This is the swinging finger of a small air gripper. Each gripper has two, the same piece turned half round, so we need 12,000 a year.

Datum is the pivot, with Z along the finger and X toward the gripper's axis. The finger turns on a 5 mm hardened dowel between cheeks 12.1 mm apart, from 15° out to 5° in. A second 5 mm hardened dowel, 18 mm away in X, drives it, moving from 4.8 mm above pivot level to 1.6 mm below. Around that dowel both fingers share a 6.6 mm slot in the head of the 14 mm piston rod that carries it, centred on the cheeks' middle plane.

The user's jaws bolt to either X face with M5 screws at Z 18.5 and 30.5. Peak loads are 178 N from the drive dowel and 110 N at Z 30. The joints are greased once and stay open to room air.

An arm beside the middle plane, pockets and a round hub would take long milling, so at 12,000 a year the finger is metal injection moulded. The drive dowel presses on a 3 mm wide flank at 0.418 x √(178 x 200,000/(3 x 2.5)), about 910 MPa. That calls for stainless 420, hardened to 48 HRC.

The arm is 3 mm thick and starts 0.15 mm off the middle plane, so two of them pass in the shared slot. Its fork is 5.06 mm wide and open at the end, so the finger hooks on from the side.

The bar is 10 x 12 mm. Pockets in both flanks leave a 2.6 mm web and side walls of about 2.3 mm, which saves metal. The jaw faces have no draft. The bore is honed to 5.04 mm and the flanks ground to 12 mm after hardening.

The part in CadQuery (millimetres):

```python
"""Finger."""

import cadquery as cq

M5 = 5
EDGE = 0.3  # lead-in at the fork's mouth
PIN_D, PIN_MOUTH_D = 5, 5.9
HUB_BORE_D = PIN_D + 0.04  # running fit, honed
FINGER_W, FINGER_T, FINGER_L = 10, 12, 38.5
FINGER_TIP_R, FINGER_EDGE = 0.4, 0.2
JAW_HOLE_END, JAW_HOLE_PITCH, JAW_MOUTH = 8, 12, 0.2  # ISO M5 for the user's jaws
JAW_HOLES_Z = (FINGER_L - JAW_HOLE_END, FINGER_L - JAW_HOLE_END - JAW_HOLE_PITCH)
POCKET_W, POCKET_END, POCKET_R, POCKET_FILLET, POCKET_DRAFT = 5.4, 2.2, 0.6, 0.4, 1
WEB_T, BOSS_D = 2.6, 9.8
EJECTOR_D, EJECTOR_H, EJECTOR_WEB_Z = 3.4, 0.05, 9.5  # flat pads for the mould's ejectors, on one face
ARM_L, ARM_TOP, ARM_T, ARM_R = 21, 6.5, 3, 1.5
ARM_GAP = 0.15  # from the middle plane, so that the two arms pass each other
ARM_ROOT_R, ARM_EDGE = 1.5, 0.4  # the chamfer round the arm also leads it into the rod's slot
ARM_MARK_D, ARM_MARK_X, ARM_MARK_Z = 2, 18, 4.8  # the mould's sunk mark on the arm's outer face
GUSSET_L, GUSSET_H, GUSSET_R = 3, 4.2, 1
FORK_W, FORK_X = PIN_D + 0.06, 17.5  # open slot for the drive pin, and the centre of its round end


def finger_pocket():
    """The room cored out of the finger's front face, over the web, the two bosses and the hub."""
    length = FINGER_L - POCKET_END
    outline = cq.Sketch().rect(length, POCKET_W).vertices().fillet(POCKET_R)
    hub = cq.Workplane("XZ").circle(FINGER_W / 2).extrude(FINGER_T, taper=POCKET_DRAFT)
    bosses = (
        cq.Workplane("YZ", origin=(-FINGER_W / 2, 0, 0))
        .pushPoints([(0, z) for z in JAW_HOLES_Z])
        .circle(BOSS_D / 2)
        .extrude(FINGER_W)
    )
    return (
        cq.Workplane("ZX", origin=(0, -FINGER_T / 2 - 1, length / 2))
        .placeSketch(outline)
        .extrude((FINGER_T - WEB_T) / 2 + 1, taper=POCKET_DRAFT)
        .cut(hub)
        .cut(bosses)
        .edges()
        .filter(lambda e: e.BoundingBox().ymin > -FINGER_T / 2)
        .fillet(POCKET_FILLET)
    )


def finger_arm():
    """A chamfered plate beside the middle plane, with a gusset and root fillets toward the bar."""
    half = FINGER_W / 2
    plan = (
        cq.Workplane("XY", origin=(0, 0, -half))
        .polyline([
            (-half, -half), (half, -half), (half, -ARM_GAP - ARM_T), (ARM_L, -ARM_GAP - ARM_T),
            (ARM_L, -ARM_GAP), (half, -ARM_GAP), (half, half), (-half, half),
        ])
        .close()
        .extrude(FINGER_L)
        .edges("|Z")
        .filter(lambda e: abs(e.Center().x - half) < 1e-3 and abs(e.Center().y) < half - 1e-3)
        .fillet(ARM_ROOT_R)
    )
    side = (
        cq.Workplane("XZ", origin=(0, half, 0))
        .polyline([
            (0, -half), (ARM_L, -half), (ARM_L, ARM_TOP), (half + GUSSET_L, ARM_TOP),
            (0, ARM_TOP + GUSSET_H * (half + GUSSET_L) / GUSSET_L),
        ])
        .close()
        .extrude(FINGER_W)
        .edges("|Y").edges(">>X[-2]").fillet(GUSSET_R)
        .edges("|Y").edges(">X").fillet(ARM_R)
    )
    return plan.intersect(side).edges("|Z").edges(">X").chamfer(ARM_EDGE)


def finger_form(thickness):
    """The finger's moulded shape without bore, fork and threads, that thick over its flanks."""
    half = FINGER_W / 2

    # Bar with its round heel; the jaws seat on its faces, so these have no draft
    bar = (
        cq.Workplane("XZ", origin=(0, thickness / 2, 0))
        .moveTo(-half, 0)
        .lineTo(-half, FINGER_L)
        .lineTo(half, FINGER_L)
        .lineTo(half, 0)
        .threePointArc((0, -half), (-half, 0))
        .close()
        .extrude(thickness)
        .edges("|Y and >Z")
        .fillet(FINGER_TIP_R)
    )
    form = (
        finger_arm()
        .union(bar)
        .edges("<Y or >Y")
        .chamfer(FINGER_EDGE + (thickness - FINGER_T) / 2)
    )

    # A pocket in each flank, ejector pads in the rear one, and the mould's mark on the arm
    pocket = finger_pocket()
    form = form.cut(pocket).cut(pocket.rotate((0, 0, 0), (0, 0, 1), 180))
    for z, height in [(EJECTOR_WEB_Z, WEB_T / 2), *[(z, BOSS_D / 2) for z in JAW_HOLES_Z]]:
        pad = cq.Workplane("ZX", origin=(0, 0, z)).circle(EJECTOR_D / 2).extrude(height + EJECTOR_H)
        form = form.union(pad)
    mark = (
        cq.Workplane("ZX", origin=(ARM_MARK_X, -ARM_GAP - ARM_T, ARM_MARK_Z))
        .circle(ARM_MARK_D / 2)
        .extrude(EJECTOR_H)
    )
    return form.cut(mark)


def finger_fork(width):
    """The arm's open slot, with a lead-in for the drive pin."""
    mouth = cq.Workplane("XZ", origin=(ARM_L, FINGER_T / 2, 0))
    slot = mouth.slot2D(2 * (ARM_L - FORK_X) + width, width).extrude(FINGER_T)
    lead_in = mouth.polygon(4, width + 2 * EDGE).extrude(FINGER_T)
    return slot.union(lead_in)


finger = finger_form(FINGER_T)
for plane, side in (("XZ", -1), ("ZX", 1)):
    finger = (
        finger.copyWorkplane(cq.Workplane(plane, origin=(0, side * FINGER_T / 2, 0)))
        .cskHole(HUB_BORE_D, PIN_MOUTH_D, 90, depth=FINGER_T / 2)
    )
finger = finger.cut(finger_fork(FORK_W))
for plane, side, points in (
    ("ZY", -1, [(z, 0) for z in JAW_HOLES_Z]),
    ("YZ", 1, [(0, z) for z in JAW_HOLES_Z]),
):
    finger = (
        finger.copyWorkplane(cq.Workplane(plane, origin=(side * FINGER_W / 2, 0, 0)))
        .pushPoints(points)
        .cskHole(M5, M5 + 2 * JAW_MOUTH, 90, depth=FINGER_W / 2)
    )

result = finger
```
